- Closes the opening through which two power leads enter the cast case of a drone's motor controller.
- The opening is a notch in the case's wall, open at the rim: 22.2 mm wide at the rim, 21.6 mm wide at the closed end, 9 mm deep, corners of 4 mm radius. The wall is 4.6 to 5.9 mm thick there.
- Leads: 4.5 mm outside, silicone-covered, 12 mm apart, with centres 4.6 mm from the rim.
- A lid with a soft gasket closes over the rim and the notch's open side.
- Nothing moves in use, but the arm vibrates. Rain, dust, pesticide mist and hosing.
- 120,000 a year.

A flat plug does this job, because every surface that it seals runs straight through the wall. I cut it from 5 mm EPDM sheet on a steel-rule die. A moulded grommet with lips would need a tool and still have to end flush at the rim.

The outline follows the notch but is 0.2 mm larger at the sides and the closed end, so the rubber is squeezed between the sides. That makes it 9.2 mm tall in a notch 9 mm deep, and only the lid's gasket holds it down, so it stands 0.2 mm or slightly more above the rim. The gasket is 2 mm foam in a 1.4 mm gap, soft enough to take up that step.

The two holes are 4.2 mm for 4.5 mm leads and grip them. Sheet rubber can't fill every flaw of a cast wall, so the plug is bedded in silicone, which also holds it against vibration. At 5 mm it is about as thick as the wall, which gives the leads a long seat.

CAD program (CadQuery, mm):

```python
"""Inlet seal, drawn flat: x across the notch, y from the rim (at y = CASE_Z, 7.4 mm) toward the closed end, z along the leads."""

import cadquery as cq

GASKET_GAP = 1.4
ESC_INLET = (-37, 6)
LID_Z = 4
LID_T = 2
INLET_Z = 12
CASE_Z = LID_Z + LID_T + GASKET_GAP
ARM_LEAD_D = 4.5
SIDES = (1, -1)


def both(half):
    """Corners of an outline that is symmetric about x = 0."""
    return [*half, *((-x, y) for x, y in reversed(half))]


def inlet_notch(inset=0, bottom=CASE_Z):
    """The way of the power leads through the case's wall, as corners (x, y)."""
    return both([(11.1 - inset, bottom), (10.8 - inset, CASE_Z + 9 - inset)])


# bedded in silicone
result = (
    cq.Workplane("XY")
    .polyline(inlet_notch(-0.2))
    .close()
    .extrude(5)
    .edges("|Z and >Y")
    .fillet(4)
    .faces(">Z")
    .workplane(origin=(0, 0, 0))
    .pushPoints([(s * ESC_INLET[1], INLET_Z) for s in SIDES])
    .hole(ARM_LEAD_D - 0.3)
)
```
